Two people carry a twin-hull survey boat, one at each end. This part is the forward handhold between the hulls, and a tow line is tied to it too.

Measure from the boat's centre plane. Each hull has a blind, level socket of 25.5 mm diameter, in line with the other. The socket floors are 182 mm out on either side, with a 3 mm radius in their corners. The hulls' inner faces are about 133 mm out at this place. The hulls are bolted together after the part is in, so it can be trapped between them, and it should help to line up the second hull.

The boat weighs up to 65 kg loaded. With half of it here and a 2 g jolt, take 640 N in the middle. It is wet, in the sun and held by bare hands. We need 60 a year.

The sockets trap the part at both ends, so a plain straight bar does the job without a screw. I saw it from 6061-T6 tube, 25 mm outside with a 2 mm wall, and powder-coat it all over.

The length is 360 mm. Each end then stops 2 mm short of the flat socket floor and lies against its rounded corner. About 47 mm of bar sits in each socket, enough to guide the second hull on. The 0.5 mm of play on the diameter leaves room for the coating.

For the worst bending I support the bar only at its two ends: 640 N x 360 mm / 4 = 57,600 N mm. The tube's section modulus is 770 mm³, so the stress is 75 MPa, well below the alloy's yield. The round section is comfortable to hold and has no edge to cut a tow line.

The part in CadQuery (millimetres):

```python
"""Bow grip."""

import cadquery as cq

GRIP_D = 25
GRIP_WALL = 2
BOW_GRIP = (230, 210, 180)

half = BOW_GRIP[2]

result = (
    cq.Workplane("XZ")
    .circle(GRIP_D / 2)
    .circle(GRIP_D / 2 - GRIP_WALL)
    .extrude(half, both=True)
)
```
